In a tool changer, a cam turns this sleeve through six rollers, and the sleeve turns a shaft that slides through it. Positions are along the common axis, from the gearbox's end face.

Rollers: bought followers with plain 10 mm studs, 13 long, 60° apart at 165 mm, shoulders 34 mm from the axis. Bearings: two 32011 (55 mm bore), inner rings' backs at 14 and 90 mm, clamped by an M55 × 2 nut 14 mm wide. A lip seal for a 70 mm shaft runs at 91 to 101 mm, with grease before it and oil beyond.

The shaft has 22 involute teeth of module 1.5, tips at 36 mm, from 0 to 163 mm at rest, and slides 115 mm further in. A nut on it stands at 177.5 mm. Air displaced behind the shaft must escape to the oil side.

Peak torque is 60 N m, reversing; one roller may take it all. We make 300 a year.

One roller at about 41 mm radius sees 60 / 0.041 = 1.5 kN, so its stud needs a deep seat in strong steel. I turn the sleeve from 42CrMo4, 70 mm across at the roller end, and nitride the spline and seal land against wear.

Six flats at 34 mm give the rollers square shoulders. The studs sit in reamed 10 mm holes, locked by M6 set screws from the end face, where a key reaches them.

The spline is broached from 110 to 157 mm. With the shaft fully out, 42 mm still engage: 60 N m at 16.5 mm radius over 22 teeth, 2.4 mm high, is under 2 MPa. The bore opens to 40 mm before it and 38 mm after it, so only the spline touches the shaft.

The bearing seats are 55.02 mm, with the 70 mm shoulder at 90 and the nut's thread at the other end. A 5 mm hole at 105 mm, just past the seal, vents the bore. The sleeve ends at 176 mm, clear of the nut.

The part in CadQuery (millimetres):

```python
"""Turret. Splined sleeve whose six rollers run in the cam's rim."""

import math
import cadquery as cq

CAM_Y = 165
STUD_D = 10
ROLLERS = 6
TURRET_FLAT = 34
TURRET_SPAN = (14, 90)
TURRET_GREASE_SEAL = (70, 90, 10)
TURRET_NOSE = (98, TURRET_SPAN[1] + 1 + TURRET_GREASE_SEAL[2])
SPLINE_MODULE = 1.5
SPLINE_TEETH = 22
SPLINE_Y = (110, 157)
TURRET_END = 176
SET_SCREW_R = 27
TURRET = ([-2, (55, 12.5, 1.2), (52, 16.5), (55.02, 39), (54.4, 65), (55.02, 88), (54, TURRET_SPAN[1]), (TURRET_GREASE_SEAL[0], TURRET_END, 1)],
          [-2, (40, SPLINE_Y[0]), (31.2, SPLINE_Y[1]), (38, TURRET_END)])


def contour(steps, way=1):
    """(radius, z) along a stepped outside (way 1) or bore (way -1), its sharp corners chamfered."""
    points, z, steps = [], steps[0], steps[1:]
    for k, (d, end, *edge) in enumerate(steps):
        drops = [way * (d - steps[n][0]) / 2 if 0 <= n < len(steps) else 9 for n in (k - 1, k + 1)]
        first, last = [min(edge[0] if edge else 0.5, drop) if drop > 0.45 else 0 for drop in drops]
        points += [(d / 2 - way * first, z), (d / 2, z + first), (d / 2, end - last), (d / 2 - way * last, end)]
        z = end
    return [p for k, p in enumerate(points) if k == 0 or math.dist(p, points[k - 1]) > 1e-6]


def solid_of(points):
    profile = [(0, points[0][1]), *points, (0, points[-1][1])]
    return cq.Workplane("XZ").polyline(profile).close().revolve(360, (0, 0), (0, 1))


def turned(outside, bore):
    return solid_of(contour(outside)).cut(solid_of(contour(bore, -1)))


ROLLER_ANGLES = range(30, 360, 360 // ROLLERS)


def polar(r, angle):
    return r * math.cos(angle), r * math.sin(angle)


def spline_flanks(tip, thinner, count):
    """So many points on each 20 degree involute flank of the spline, from its base circle to the radius tip; a tooth lies on +x."""
    pitch, angle = SPLINE_MODULE * SPLINE_TEETH / 2, math.radians(20)
    base, half = pitch * math.cos(angle), (math.pi * SPLINE_MODULE / 2 - thinner) / 2 / pitch + math.tan(angle) - angle
    rolls = [math.tan(math.acos(base / tip)) * k / (count - 1) for k in range(count)]
    return [[polar(base * math.hypot(1, t), 2 * math.pi * k / SPLINE_TEETH + side * (half - t + math.atan(t))) for t in rolls[::-side]]
            for k in range(SPLINE_TEETH) for side in (-1, 1)]


def spline_section(plane, tip, thinner):
    """The closed outline of the spline, drawn on the workplane."""
    flanks, root = spline_flanks(tip, thinner, 7), SPLINE_MODULE * (SPLINE_TEETH / 2 - 1.25)
    section = plane.moveTo(*flanks[-1][-1])
    for k in range(SPLINE_TEETH):
        before, rising, falling = flanks[2 * k - 1], flanks[2 * k], flanks[2 * k + 1]
        for x, y in (before[-1], rising[0]):
            section = section.lineTo(*polar(root, math.atan2(y, x)))
        section = (
            section.lineTo(*rising[0])
            .spline(rising[1:], includeCurrent=True)
            .threePointArc(polar(tip, 2 * math.pi * k / SPLINE_TEETH), falling[0])
            .spline(falling[1:], includeCurrent=True)
        )
    return section.close()


SPLINE_HOLE = (SPLINE_MODULE * (SPLINE_TEETH + 2) / 2 + 0.2, 0)

spline = spline_section(cq.Workplane("XY", origin=(0, 0, SPLINE_Y[0])), *SPLINE_HOLE).extrude(SPLINE_Y[1] - SPLINE_Y[0])

roller_seats = cq.Workplane("XY", origin=(0, 0, CAM_Y)).polarArray(TURRET_FLAT, ROLLER_ANGLES[0], 360, ROLLERS)
flats = roller_seats.box(5, 30, 2 * (TURRET_END - CAM_Y), centered=(False, True, True), combine=False)
studs = roller_seats.cylinder(22, STUD_D / 2, direct=cq.Vector(-1, 0, 0), centered=(True, True, False), combine=False)

set_screws = (
    cq.Workplane("XY", origin=(0, 0, TURRET_END))
    .polarArray(SET_SCREW_R, ROLLER_ANGLES[0], 360, ROLLERS)
    .circle(6 / 2)
    .extrude(-(TURRET_END - CAM_Y))
)

# lets air in and out behind the sliding shaft, between the grease seal and the oil
vent = cq.Workplane("YZ", origin=(TURRET_GREASE_SEAL[0] / 2, 0, TURRET_NOSE[1] + 4)).circle(5 / 2).extrude(-18)

result = turned(*TURRET).cut(spline).cut(flats).cut(studs).cut(set_screws).cut(vent)
```
